A mixer's clamping plate runs on two posts. At each post a guide fixed to the plate holds two plastic sleeves and a locking screw.

Datum: the plate's top face, on the post's axis.

- Plate: 5 mm steel, with a 32.3 mm hole. The guide becomes a permanent part of it.
- Post: 22.2 mm diameter.
- Sleeves, one from each end: 26.05 mm outside, reaching 23.5 mm in, with a 31 mm flange outside. A 26.85 mm catch ring has its holding face 21 mm in.
- Locking screw: M6, square to the post, axis at 11 mm, pressing with 1,000 N. It must not touch the sleeves.
- Swung aside, the plate hangs on one guide: 31 N at 172 mm. Its far end may sag 2 mm at 344 mm, with 0.325 mm of sleeve play.
- The plate presses the tubes by its weight, so mass is welcome.
- 2,000 a year.

Sag sets the length. With 0.325 mm of play, 2 mm at 344 mm needs sleeves at least 56 mm apart at their outer ends. The guide is 63 mm long, 66 over the flanges, so the end sags 1.7 mm.

It stands 38 mm above the plate, 44.5 mm in diameter, and goes 25 mm down as a 32 mm neck through the plate's hole. The step sits on the plate. Mild steel welds to it and adds about 0.36 kg of useful weight.

The bore is 26 mm, a light press for the sleeves. Two grooves, 27 mm across and 2.5 wide, take the catch rings. The upper sleeve ends at 14.5 mm and the screw's hole at 14, so they stay apart. The M6 thread has 9.25 mm of wall.

The piece is turned from bar. Its seats are bored after welding, both in one holding, so that weld distortion does not put them out of line.

The part in OpenSCAD (millimetres):

```openscad
// Collar.

$fn = 96;

collar_d = 44.5;
collar_h = 38;
collar_neck_d = 32;
collar_neck_l = 25;
collar_bore = 26;
collar_edge = 1;
sleeve_l = 25;
sleeve_flange_t = 1.5;
barb_l = 2.5;
barb_groove_d = collar_bore + 1;
barb_groove_deep = sleeve_l - sleeve_flange_t - barb_l - 0.4;  // from the collar's ends
barb_grooves = [barb_groove_deep - collar_neck_l, collar_h - barb_groove_deep - barb_l];  // their lower edges
stud_d = 6;
stud_z = 11;
eps = 0.01;

module collar() {
    difference() {
        union() {
            cylinder(d = collar_d, h = collar_h - collar_edge);
            translate([0, 0, collar_h - collar_edge])
                cylinder(d1 = collar_d, d2 = collar_d - 2 * collar_edge, h = collar_edge);
            translate([0, 0, -collar_neck_l])
                cylinder(d = collar_neck_d, h = collar_neck_l + eps);
        }
        translate([0, 0, -collar_neck_l - eps])
            cylinder(d = collar_bore, h = collar_neck_l + collar_h + 2 * eps);
        for (z = barb_grooves)
            translate([0, 0, z])
                cylinder(d = barb_groove_d, h = barb_l);
        translate([0, 0, stud_z])
            rotate([0, 90, 0])
                cylinder(d = stud_d, h = collar_d);
    }
}

collar();
```
